An electric gas heater has its 400 V terminals in a round steel housing, which must be closed against touch.

- The housing is a tube, 154 outside and 150 inside, open at the front.
- An earthed steel post, 12 in diameter, stands in its middle, level with the rim. It has an M6 thread 15 deep.
- Live studs end 35 behind the rim.
- The surroundings reach about 120 °C.
- An electrician opens it when the heater is changed, with the cabinet door open and one hand free.
- 40 a year.

With a post in the middle, one screw is enough. The lid is a flat disc of 154, the housing's outside diameter, so it rests on the whole rim and on the post. A 6.6 mm hole in the centre takes an M6 screw.

Plastic would be a risk at 120 °C beside a heater, so the lid is steel, and then it must be earthed. The screw and the post do that without a wire.

At 2 mm the disc is supported both in the middle and at the rim, over a free span of 69 mm, and the live studs are 35 mm away. A push by hand can't bring them together. I laser-cut it from 316L, like the stainless parts round it, so it needs no coating that could spoil the earth contact.

CAD program (CadQuery, mm):

```python
"""Terminal lid."""

import cadquery as cq

CLEAR = {3: 3.4, 4: 4.5, 5: 5.5, 6: 6.6, 8: 9, 10: 11, 16: 18}  # ISO 273 medium clearance holes, except M16, which is 17.5 there
DRUM_D = 154
CASING_T = 2

outer = DRUM_D
bore = CLEAR[6]
length = CASING_T

result = cq.Workplane("XY").circle(outer / 2).circle(bore / 2).extrude(length)
```
